- Lies between two nitrile gaskets, 74×24 mm and 0.5 thick, under a row of eight miniature air valves. It keeps the lower gasket shut over open air slots in the block beneath.
- Datum (mm): centre of the valve row, x along it.
- Valves: 8 wide at x ±4.4, ±13.2, ±22, ±30.8, so 0.8 is open between neighbours.
- Slots below: 2.5 wide, 11.3 long, at x ±8.8 and ±26.4, y 0. Each runs across such a gap, at up to 7 bar.
- Ø2 air passages at each valve: y 0 and, from −x, by turns y 4.5 and −4.5.
- M1.6 × 16 screws at y ±9.5 on each valve's x pass through 12 mm of valve and 0.4 mm for each squeezed gasket, into the block.
- Five a year.

Where two valves leave a gap, nothing presses on the gasket and 7 bar would lift it off the slot. A stiff sheet has to bridge that place.

Stainless 304, 0.8 mm thick, does so easily. Over a 2.5 mm slot its bending stress is about 0.5 × 0.7 MPa × (2.5 / 0.8)² = 3.4 MPa. More thickness would only take thread from the screws: 16 − 12 − 0.8 − 0.8 leaves 2.4 mm in the block, one and a half diameters.

The outline follows the gaskets, 74 × 24 mm with 1 mm corners. All 32 holes, for air and for screws, are 2 mm, which gives the M1.6 screws 0.2 mm of play all round. A flat part with one hole size is laser-cut without tooling. It is then tumbled, because a burr would cut the gaskets.

The part in build123d (millimetres):

```python
"""Valve plate. Lies between two gaskets, and presses the lower one shut over the links where the valves leave a gap."""

from build123d import *

MANIFOLD_W = 24
VALVE_PITCH = 8.8
VALVE_PORT = 4.5
VALVE_PORT_D = 2
VALVE_SCREW = 9.5
VALVE_X = [(k - 3.5) * VALVE_PITCH for k in range(8)]  # fill, vent, fill, vent ...
GASKET_L = 74
PLATE_T = 0.8


def valve_ports(k):
    """A fill valve joins the supply to its muscle; a vent valve joins the muscle to the open air."""
    return [(VALVE_X[k], 0), (VALVE_X[k], -VALVE_PORT if k % 2 else VALVE_PORT)]


VALVE_SCREWS = [(x, side * VALVE_SCREW) for x in VALVE_X for side in (-1, 1)]
thickness = PLATE_T

with BuildPart() as sheet:
    with BuildSketch():
        RectangleRounded(GASKET_L, MANIFOLD_W, 1)
        with Locations([p for k in range(len(VALVE_X)) for p in valve_ports(k)] + VALVE_SCREWS):
            Circle(VALVE_PORT_D / 2, mode=Mode.SUBTRACT)
    extrude(amount=thickness)

result = sheet.part
```
